An 80 g depth camera, 84 × 28 × 25 mm, looks out level through a window low in a vehicle's end cover, and this piece holds it on the steel floor plate. Measured from the camera's back face and the plate's top, the lens axis is 76 mm high, two M4 holes in the camera's back lie on that height 22.5 mm either side of the middle with the cable leaving between them, and two tapped M4 holes in the floor lie 16 mm behind the back face, 22 either side. Floor joints give shocks of about 5 g in dry indoor air; the yearly need is 300.

Two faces at right angles, one on the floor and one behind the camera, call for a simple angle. It is laser-cut from 3 mm S235, bent once and zinc plated.

It is 70 mm wide, so both screw pairs have metal round them, and 94 high. A 14 mm hole between the camera's screws lets the cable out at the back. The foot is 23 mm long. That puts the floor screws 13 mm behind the upright, with room for their heads beside the 3 mm bend.

A 5 g shock on 80 g is 4 N. On a 76 mm upright of 70 × 3 mm that gives a deflection of about 0.02 mm, so the picture stays steady without a rib. The 4.5 mm clearance holes allow a small correction of the camera's aim.

The model, in build123d:

```python
"""Camera bracket, drawn in its place in the vehicle: the origin is on the ground at the vehicle's middle, x points the way the camera looks, z up.
The camera's back face lies at x = 673, the floor plate's top at z = 29."""

from build123d import *

LENGTH = 1400
NOSE = LENGTH / 2
CAMERA_DEEP = 25
LOW_CAMERA_Z = 105
CAMERA_TAPS = [(x, 0) for x in (-22.5, 22.5)]
CLEARANCE = 25
FLOOR = 4
FLOOR_Z = CLEARANCE + FLOOR
BRACKET = 3
CAMERA_FOOT = 657
FOOT_Y = 22
X, Y, Z = Vector(1, 0, 0), Vector(0, 1, 0), Vector(0, 0, 1)
CLEAR = {3: 3.4, 4: 4.5, 5: 5.5, 6: 6.6, 8: 9, 10: 11}
LOW = (Align.CENTER, Align.CENTER, Align.MIN)


def lengthwise(y):
    """Sketch plane in x and z."""
    return Plane.XZ.offset(-y)


def bore(d, spots, way, depth, mode=Mode.SUBTRACT):
    """Round holes from each spot along way."""
    with Locations(*[Plane(spot, z_dir=way) for spot in spots]):
        Cylinder(d / 2, depth, align=LOW, mode=mode)


def outline(points, radii=()):
    """A polygon; a point's radius, if it has one, rounds that corner."""
    corners = [Vector(*p) for p in points]
    if sum(a.cross(b).Z for a, b in zip(corners, corners[1:] + corners[:1])) < 0:
        corners, radii = corners[::-1], radii[::-1]
    with BuildSketch() as face:
        Polygon(*corners, align=None)
        for corner, r in zip(corners, radii):
            if r:
                fillet(face.vertices().sort_by_distance(corner)[0], r)
    return face.sketch


def bent(path, t, r):
    """Section of a folded sheet: the path runs along one face, with the metal on its left; r is the inside radius of every bend, or of each."""
    path = [Vector(*p) for p in path]
    radii = r if isinstance(r, list) else [r] * (len(path) - 2)
    left = [Z.cross((b - a).normalized()) for a, b in zip(path, path[1:])]
    other = [p + (m + n) * (t / (1 + m.dot(n))) for p, m, n in zip(path, left[:1] + left, left + left[-1:])]
    outer = [m.cross(n).Z > 0 for m, n in zip(left, left[1:])]
    near = [0, *[q + t * o for q, o in zip(radii, outer)], 0]
    far = [0, *[q + t * (not o) for q, o in zip(radii, outer)], 0]
    return outline([tuple(p)[:2] for p in path + other[::-1]], near + far[::-1])


def fold(plane, path, t, r, way, length, mode=Mode.ADD):
    """Adds a folded section, drawn on plane, over length."""
    extrude(plane * bent(path, t, r), amount=length, dir=way, mode=mode)


LOW_CAMERA_X = NOSE - 2 - CAMERA_DEEP

with BuildPart() as bracket:
    fold(lengthwise(-35), [(CAMERA_FOOT - 7, FLOOR_Z), (LOW_CAMERA_X, FLOOR_Z), (LOW_CAMERA_X, LOW_CAMERA_Z + 18)], BRACKET, BRACKET, Y, 70)
    bore(CLEAR[4], [(CAMERA_FOOT, s * FOOT_Y, FLOOR_Z) for s in (-1, 1)], Z, BRACKET)
    bore(CLEAR[4], [(LOW_CAMERA_X, y, LOW_CAMERA_Z) for y, _ in CAMERA_TAPS], -X, BRACKET)
    bore(14, [(LOW_CAMERA_X, 0, LOW_CAMERA_Z)], -X, BRACKET)

result = bracket.part
```
